One plate carries the electrics of a sealed, battery-driven machine and spreads their heat, about 100 W. x runs from the centreline, y forward from the drive axle.

- Supports: M6 threads at x ±110, y -40 and 390, on level bars.
- Room: x ±174 between the motors, y -170 to 415.
- Three controllers, 105 × 170 mm: M5 screws at x -112, 0 and 112, each ±45; y 208 and 362.
- M5 pairs: contactor x ±36, y 130; fuse block and busbar x ±60 and ±160, y 150; converter x -118 and receiver x 118, both y 0 and 90; fan x ±70, y -68.
- Control board: M3 at x ±50, y -25 and 45.
- Units weigh 5 kg; allow 3 g.
- All screws are driven from above. 50 a year.

Everything is screwed from above, so the plate itself must hold the threads; nuts below could not be reached once it is in place. That and the heat point to aluminium 5052, which conducts well over twice as well as mild steel.

I take 6 mm sheet. It gives the M5 screws more than seven turns of thread, and spreads the controllers' heat sideways to the fan's air. Strength is no issue: plate and units at 3 g, about 230 N over the 430 mm between supports, give about 6 MPa.

The outline is 340 × 495 mm with 8 mm corners. That leaves 4 mm to the motors on each side and 7 mm at the front.

There are 24 M5 and four M3 threads, laser-cut as a flat blank, then drilled and tapped. The four support holes are 7.6 mm for M6, to take up the welded bars' errors. The surface stays bare for good contact.

The part in build123d (millimetres):

```python
"""Heat plate."""

from build123d import *

SIDES = (-1, 1)  # left, right
CLEAR = {3: 3.2, 4: 4.5, 5: 5.5, 6: 6.6, 8: 9, 10: 11, 12: 13.5, 16: 17.5}  # clearance hole for each screw size


def grid(xs, ys):
    return [(x, y) for x in xs for y in ys]


def corners(x, y):
    return grid((-x, x), (-y, y))


MEMBER_YS = (390, 700)
REAR_MEMBER_Y = -40
HEAT_W, HEAT_YS, HEAT_T, HEAT_SCREW_X = 340, (-87, 408), 6, 110
HEAT_SCREWS = grid((-HEAT_SCREW_X, HEAT_SCREW_X), (REAR_MEMBER_Y, MEMBER_YS[0]))
CONTROLLER_XS = (-112, 112, 0)
CONTROLLER_Y = 285
CONTROLLER_SCREWS = corners(45, 77)
CONTACTOR_AT, PLUS_BAR_AT, MINUS_BAR_AT, CONVERTER_AT, RECEIVER_AT = (0, 130), (-110, 150), (110, 150), (-118, 45), (118, 45)
CONTACTOR_EARS, BUSBAR_EARS, CONVERTER_EARS, RECEIVER_EARS = (36, 0), (50, 0), (0, 45), (0, 45)
FAN_AT = (0, -68)
FAN_EARS = (70, 0)
BOARD_AT = (0, 10)
BOARD_HOLES = corners(50, 35)


def ears(at, ear):
    return [(at[0] + s * ear[0], at[1] + s * ear[1]) for s in SIDES]


UNIT_SCREWS = [(x + u, CONTROLLER_Y + v) for x in CONTROLLER_XS for u, v in CONTROLLER_SCREWS]
UNIT_SCREWS += ears(CONTACTOR_AT, CONTACTOR_EARS) + ears(PLUS_BAR_AT, BUSBAR_EARS) + ears(MINUS_BAR_AT, BUSBAR_EARS) + ears(CONVERTER_AT, CONVERTER_EARS) + ears(RECEIVER_AT, RECEIVER_EARS) + ears(FAN_AT, FAN_EARS)
BOARD_SCREWS = [(BOARD_AT[0] + x, BOARD_AT[1] + y) for x, y in BOARD_HOLES]

with BuildPart() as plate:
    with BuildSketch():
        with Locations((0, sum(HEAT_YS) / 2)):
            RectangleRounded(HEAT_W, HEAT_YS[1] - HEAT_YS[0], 8)
        for places, d in ((HEAT_SCREWS, CLEAR[6] + 1), (UNIT_SCREWS, 5), (BOARD_SCREWS, 3)):  # M5 and M3 tapped
            with Locations(*places):
                Circle(d / 2, mode=Mode.SUBTRACT)
    extrude(amount=HEAT_T)

result = plate.part
```
